A hospital robot raises its head on a post that also carries three UV lamps. Design the post; 400 a year. Datum: its axis at its foot; angles run from the front toward the robot's left.

- It slides through a round rubber wiper of 160.4 bore, which meets it at height 207 while the head is up. There a foam baffle, 12 thick, surrounds each lower lampholder and reaches out toward the wiper.
- In front it bolts to a bar 31.75 square and 150 tall, whose rear face is 35.7 before the axis. Eight M4 screws sit 8 to each side, at heights 13, 43, 107 and 137.
- Three lamps, 26 × 437, face out at 0, 120 and 240°. Their centres are 54.5 from the axis and 439 high. Each has two holders on M3 screws at heights 201.5 and 676.5, with leads from inside. Under the holders lies a reflector of 0.76 sheet, with lead holes at heights 188.5 and 689.5.
- A ballast, 150 × 36 × 22, rides under the lamp at 120°, on M3 screws at heights 13 and 153.
- A coiled cord, 42 across, hangs inside.
- The head's plate lies at height 700, on three M6 screws at radius 70, at 60, 180 and 300°.

Someone may push the head sideways with 80 N at height 900. Fog and UV-C surround it.

Everything runs straight along the length, so one extruded section of 6063-T6, sawn to 700 mm, does the work of a frame. It is drilled, tapped and powder coated white.

The outline is a circle of radius 80, so the wiper passes its three lands with 0.2 mm to spare; where powder coat and extrusion tolerance use that up, the rubber gives. Three bays are cut into that circle, 40 mm wide at the floor and about 103 mm at the mouth, which lets each lamp shine broadly. The wiper can't close these: with the head up the foam baffles shut most of each bay, and while the head travels the bays stand open. The walls are 2.5 mm.

Between the bay floors a round way of about 55 mm stays open for the 42 mm coil. The front floor is 8 mm thick because it holds the post: 80 N at 900 mm pulls the top M4 screws with about 150 N each. The other floors carry M3 screws and are 5 mm.

A screw port runs behind each outer land, tapped M6 to 14 mm at the top. Holes of 6.5 mm lead wires to the holders, and one of 16 mm serves the ballast.

CAD program (CadQuery, mm):

```python
"""Mast."""

import math
import cadquery as cq


def sin(degrees):
    return math.sin(math.radians(degrees))


def cos(degrees):
    return math.cos(math.radians(degrees))


def polar(reach, bearing):
    return (-reach * cos(bearing), -reach * sin(bearing))


def pair(x, y):
    return [(x, -y), (x, y)]


PITCH = {3: 0.5, 4: 0.7, 5: 0.8, 6: 1, 8: 1.25, 10: 1.5}
POST_L = 700
GROMMET_D = 16
DOOR_BEARINGS = (60, 180, 300)
TUBE_L = 437
HOLDER_SCREW = TUBE_L / 2 + 19
LEAD_HOLE = TUBE_L / 2 + 32
BALLAST_L = 150
BALLAST_PITCH = 140
LIFT = 500
BUFFER_H = 25
RAIL_X = -105
RUNNER_H = 28
CARRIAGE_X = RAIL_X + RUNNER_H
CARRIAGE_T = 9.53
CARRIAGE_H = POST_L - LIFT - 2 * BUFFER_H
SPACER, SPACER_HOLES = 31.75, [spot for z in (-62, -32, 32, 62) for spot in ((-8, z), (8, z))]
MAST_L, MAST_R, MAST_WALL, MAST_FLOORS, BAY_HALF, BAY_BEARING, PORT_R = 700, 80, 2.5, (8, 5, 5), 20, 40, 70
BAY_FLOOR = -CARRIAGE_X - CARRIAGE_T - SPACER
BAY_BEARINGS = (0, 120, 240)
MAST_TUBE_Z = 439
MAST_BALLAST_Z = 83
MAST_PORTS, PORT_THREAD, MAST_LEAD_D, MAST_CORD_Z = [polar(PORT_R, bearing) for bearing in DOOR_BEARINGS], 14, 6.5, MAST_BALLAST_Z + BALLAST_L / 2 + 10


def panel(width, low, high, radius, middle):
    """A rectangle from low to high along y, extruded over the mast's length."""
    return (
        cq.Workplane("XY")
        .center(middle, (low + high) / 2)
        .rect(width, high - low)
        .extrude(MAST_L)
        .edges("|Z")
        .fillet(radius)
    )


def turn(body, bearing):
    """A body turned about the mast's axis."""
    return body.rotate((0, 0, 0), (0, 0, 1), bearing)


def facing(bearing, reach=0, z=0):
    """A plane that looks outward at a bearing, with its x level."""
    x, y = polar(1, bearing)
    return cq.Plane(origin=(x * reach, y * reach, z), xDir=(-y, x, 0), normal=(x, y, 0))


def holes(diameter, spots, on, depth):
    """Cutters for holes at spots of a plane, to depth below it."""
    return cq.Workplane(on).pushPoints(spots).circle(diameter / 2).extrude(-depth)


def mast_section():
    """Three lamp bays round a hollow core, with a screw port behind each land."""
    lip = polar(MAST_R, BAY_BEARING)
    far = (2 * lip[0] + BAY_FLOOR, 2 * lip[1] + BAY_HALF)
    flank = [(far[0], far[1]), (-BAY_FLOOR, -BAY_HALF), (-BAY_FLOOR, BAY_HALF), (far[0], -far[1])]
    bay = cq.Workplane("XY").polyline(flank).close().extrude(MAST_L)
    bay_wall = cq.Workplane("XY").polyline(flank).close().offset2D(MAST_WALL, "intersection").extrude(MAST_L)

    core = cq.Workplane("XY").circle(MAST_R - MAST_WALL).extrude(MAST_L)
    for bearing, floor in zip(BAY_BEARINGS, MAST_FLOORS):
        core = core.cut(turn(bay_wall, bearing))
        core = core.cut(turn(panel(20, -BAY_HALF + 3, BAY_HALF - 3, 2, floor - BAY_FLOOR - 10), bearing))
    for bearing in DOOR_BEARINGS:
        core = core.cut(turn(panel(30, -5.5, 5.5, 5, -PORT_R - 9.5), bearing))

    # the circle starts in a bay, so that no seam runs along a land
    body = cq.Workplane(cq.Plane(origin=(0, 0, 0), xDir=(-1, 0, 0), normal=(0, 0, 1))).circle(MAST_R).extrude(MAST_L)
    for bearing in BAY_BEARINGS:
        body = body.cut(turn(bay, bearing))
    body = body.edges("|Z").fillet(1).cut(core)
    ports = cq.Workplane("XY").pushPoints(MAST_PORTS).circle((6 - PITCH[6]) / 2).extrude(MAST_L)
    return body.cut(ports)


through = max(MAST_FLOORS) + 1
mast = mast_section()
mast = mast.cut(holes(6, MAST_PORTS, cq.Plane(origin=(0, 0, MAST_L)), PORT_THREAD))
for bearing in BAY_BEARINGS:
    floor = facing(bearing, BAY_FLOOR, MAST_TUBE_Z)
    mast = mast.cut(holes(3, pair(0, HOLDER_SCREW), floor, through))
    mast = mast.cut(holes(MAST_LEAD_D, pair(0, LEAD_HOLE), floor, through))
mast = mast.cut(holes(4, SPACER_HOLES, facing(0, BAY_FLOOR, CARRIAGE_H / 2), through))
mast = mast.cut(holes(3, pair(0, BALLAST_PITCH / 2), facing(BAY_BEARINGS[1], BAY_FLOOR, MAST_BALLAST_Z), through))
mast = mast.cut(holes(GROMMET_D, [(0, 0)], facing(BAY_BEARINGS[1], BAY_FLOOR, MAST_CORD_Z), through))

result = mast
```
